A shaft turns ±165° and the controller must know, at any angle, on which side of home it stands. This part tells a fixed slotted light sensor. It also carries a second, 3 g sensor round with the shaft.

Datum: shaft axis, with 0° toward the fixed sensor when at home.

- Shaft: M12, with a flat 5.1 mm from the axis at 0°. The part is clamped between a 22 mm round nut and an 18 mm hexagon nut.
- Fixed sensor: slot 5 mm high, open at radius 41.5 and closed at 49.5. The beam should be blocked from +8° of rotation onward and free on the other side.
- Carried sensor: hangs underneath on two M3x5 screws at (6.5, −27) and (6.5, −35), through its 3 mm tab. Its lead comes up at (0, −31).

It works in air at up to 240 deg/s. 120 a year.

To show the side of home and not just a point, the edge must block the beam over the whole positive range. The rim therefore covers 172°, from 180° to 352°. Its first edge meets the beam at +8° of rotation, and its far edge would reach it only at 180°, beyond the 165° limit.

It is laser-cut from 2 mm stainless 304 sheet. In the 5 mm slot that leaves 1.5 mm above and below. The rim's radius of 46.5 mm enters the slot by 5 mm and stays 3 mm off its bottom.

The M3x5 screws have 2 mm left after the sensor's tab, so they thread straight into the sheet, four turns in steel. A 4 mm hole passes the lead.

The bore is 12.2 mm with a flat at 5.2 mm, so the vane fits the shaft at one angle only. It also fits upside down, though, and the sensor's screws can enter from either face. The beam is then blocked from −8° on the negative side, and the controller takes the wrong side for the right one. So "TOP" is laser-marked in 5 mm letters, 0.1 mm deep, on the sector's upper face, the one away from the carried sensor. The mark doesn't bar the wrong way up, so the fitter makes sure that it reads from above before tightening the hexagon nut. Outside the sector just a 14 mm radius hub remains for the nuts.

CAD program (FreeCAD, mm):

```python
"""Rotation vane. Nearly half of its rim breaks the beam, so the host knows on which side of home it is. It carries the extension sensor."""

import FreeCAD as App
import Part
from FreeCAD import Vector

SMALL_BEARING = (12, 21, 5)
VANE_T = 2
VANE_PLAY = 0.2
VANE_R, VANE_HUB, VANE_EDGE, VANE_FLAT = 46.5, 14, 8, 5.1  # rotation vane
FIN_R = 31
FORK_ANGLE = 270
FORK_EARS = [(-4, 6.5), (4, 6.5)]
LEAD_HOLE = 4
MARK_AT, MARK_SIZE, MARK_DEEP = (-20, -25), 7, 0.1  # a font size of 7 gives capitals 5 high
Z = Vector(0, 0, 1)
FORK = App.Placement(Vector(), App.Rotation(Z, FORK_ANGLE)) * App.Placement(Vector(FIN_R, 0, 0), App.Rotation())
FORK_SCREWS, FORK_LEAD = [FORK.multVec(Vector(x, y, 0)) for x, y in FORK_EARS], FORK.Base

# letter outlines in font units, 2048 to the font size
FONT_UNITS = 2048
TEXT_MIDDLE = (2049, 709)  # middle of the line of text, from the start of its baseline
T_AT, O_AT, P_AT = 0, 1251, 2863


def mark_points(points, start):
    """Place points of a letter on the upper face."""
    scale = MARK_SIZE / FONT_UNITS
    return [
        Vector(
            MARK_AT[0] + (start + x - TEXT_MIDDLE[0]) * scale,
            MARK_AT[1] + (y - TEXT_MIDDLE[1]) * scale,
            VANE_T,
        )
        for x, y in points
    ]


def letter_curve(points, start):
    """Quadratic spline through the bow of a letter."""
    poles = mark_points(points, start)
    spans = len(poles) - 2
    curve = Part.BSplineCurve()
    curve.buildFromPolesMultsKnots(poles, [3] + [1] * (spans - 1) + [3], list(range(spans + 1)), False, 2)
    return curve.toShape()


def engrave(edges):
    """Solid below a closed outline on the upper face."""
    return Part.Face(Part.Wire(edges)).extrude(Vector(0, 0, -MARK_DEEP))


vane = Part.makeCylinder(VANE_R, VANE_T, Vector(), Z, 180 - VANE_EDGE)
vane.rotate(Vector(), Z, 180)
vane = vane.fuse(Part.makeCylinder(VANE_HUB, VANE_T)).removeSplitter()

# the bore takes the shaft's flat
bore = Part.makeCylinder((SMALL_BEARING[0] + VANE_PLAY) / 2, VANE_T)
bore = bore.cut(Part.makeBox(VANE_HUB, VANE_HUB, VANE_T, Vector(VANE_FLAT + VANE_PLAY / 2, -VANE_HUB / 2, 0)))
vane = vane.cut(bore)

vane = vane.cut(Part.makeCylinder(LEAD_HOLE / 2, VANE_T, FORK_LEAD))
for at in FORK_SCREWS:
    vane = vane.cut(Part.makeCylinder(3 / 2, VANE_T, at))

# laser mark on the upper face, as the bore takes the vane upside down too
letter_t = engrave(Part.makePolygon(mark_points([
    (-6, 1493), (1257, 1493), (1257, 1323), (727, 1323), (727, 0),
    (524, 0), (524, 1323), (-6, 1323), (-6, 1493),
], T_AT)).Edges)

letter_o = engrave([letter_curve([
    (807, 1520), (1121, 1520), (1497, 1099), (1497, 392), (1121, -29),
    (492, -29), (115, 391), (115, 1099), (492, 1520), (807, 1520),
], O_AT)])
letter_o = letter_o.cut(engrave([letter_curve([
    (807, 1356), (587, 1356), (328, 1028), (328, 463), (587, 135),
    (1027, 135), (1284, 463), (1284, 1028), (1027, 1356), (807, 1356),
], O_AT)]))

letter_p = engrave(
    [letter_curve([(657, 1493), (908, 1493), (1165, 1266), (1165, 825), (908, 600), (657, 600)], P_AT)]
    + Part.makePolygon(mark_points([
        (657, 600), (403, 600), (403, 0), (201, 0), (201, 1493), (657, 1493),
    ], P_AT)).Edges
)
letter_p = letter_p.cut(engrave(
    [letter_curve([(657, 766), (798, 766), (952, 912), (952, 1181), (798, 1327), (657, 1327)], P_AT)]
    + Part.makePolygon(mark_points([
        (657, 1327), (403, 1327), (403, 766), (657, 766),
    ], P_AT)).Edges
))

for letter in (letter_t, letter_o, letter_p):
    vane = vane.cut(letter)

result = vane
Part.show(result)
```
